Two forks of a car's propeller shaft are joined at right angles through this part, which passes 2,000 N m between them while it rocks up to 3 degrees at 100 turns a second. From its centre, each of four bearing cups offers a ring of needles with a 20.05 mm opening from 23.45 to 37.25 mm out, a thrust face at 37.5 mm, and a seal with one lip on the journal at 21.4 to 21.7 mm and another that presses on a face at 19.5 mm, just inside 24 mm diameter. Each cup's load is 33 kN, centred 30.35 mm out; the forks leave 49 mm between their ears and 21 mm of depth behind the centre. Grease has to last the car's life, and the yearly number is 50,000.

The needles run straight on the journals, so these must be hard and ground, over a core that stays tough. I choose 16MnCr5, forged flat with the parting through all four arms, and case-hardened to 61 HRC.

Journals are 20 mm across and end at 37.5 mm, against the thrust faces. A 1.5 mm root radius ends 21 mm out, just short of the seal lip. There, 33 kN on a 9.35 mm lever gives 393 MPa of bending in the 20 mm journal, before any notch effect.

A 24 mm shoulder at 19.5 mm gives the outer lip its face. The arms run into a 39 mm ball with 5 mm blends, and the ball clears the forks' 21 mm depth. It is flattened to 27 mm, which saves metal beside the arms.

A 5 mm hole, 10 mm deep, in each journal end stores grease. It stops well short of the loaded root.

The model, in OpenSCAD:

```openscad
// Cross.

$fn = 96;

CUP_SPAN = 82;
CUP_FLOOR = 2.5;
THRUST_T = 1;
JOURNAL_D = 20;
JOURNAL_FILLET = 1.5;
SHOULDER_D = 24;
SHOULDER_AT = 19.5;
CROSS_BALL = 39;
CROSS_T = 27;
CROTCH_R = 5;
GREASE_D = 5;
GREASE_DEPTH = 10;
DRILL_POINT = 140;
CUP_AT = CUP_SPAN / 2;
JOURNAL_END = CUP_AT - CUP_FLOOR - THRUST_T;
GREASE_TIP = JOURNAL_END - GREASE_DEPTH - GREASE_D / 2 / tan(DRILL_POINT / 2);

ball = CROSS_BALL / 2 - 0.02;
r = SHOULDER_D / 2;
blend = asin((r + CROTCH_R) / (ball + CROTCH_R));
root = ball * cos(blend);
neck = (ball + CROTCH_R) * cos(blend);

// Concave quarter, or part of it, from the cylinder of radius y at x
// out and back towards the centre, as [radius, distance along the arm]
function fillet_arc(x, y, radius, sweep, steps) = [
    for (i = [0 : steps])
        let (a = sweep * i / steps)
        [y + radius * (1 - cos(a)), x - radius * sin(a)]
];

// One arm along +x: grease hole, journal, seal shoulder and crotch
module branch() {
    rotate([0, 90, 0])
        rotate_extrude()
            polygon(concat(
                [
                    [0, GREASE_TIP],
                    [GREASE_D / 2, JOURNAL_END - GREASE_DEPTH],
                    [GREASE_D / 2, JOURNAL_END],
                    [JOURNAL_D / 2 - 0.3, JOURNAL_END],
                    [JOURNAL_D / 2, JOURNAL_END - 0.3]
                ],
                fillet_arc(SHOULDER_AT + JOURNAL_FILLET, JOURNAL_D / 2, JOURNAL_FILLET, 90, 16),
                [[r, SHOULDER_AT]],
                fillet_arc(neck, r, CROTCH_R, 90 - blend, 12),
                [[0, root]]
            ));
}

module cross() {
    intersection() {
        union() {
            sphere(d = CROSS_BALL, $fn = 144);
            for (angle = [0, 90, 180, 270])
                rotate([0, 0, angle])
                    branch();
        }
        cube([2 * CUP_SPAN, 2 * CUP_SPAN, CROSS_T], center = true);
    }
}

cross();
```
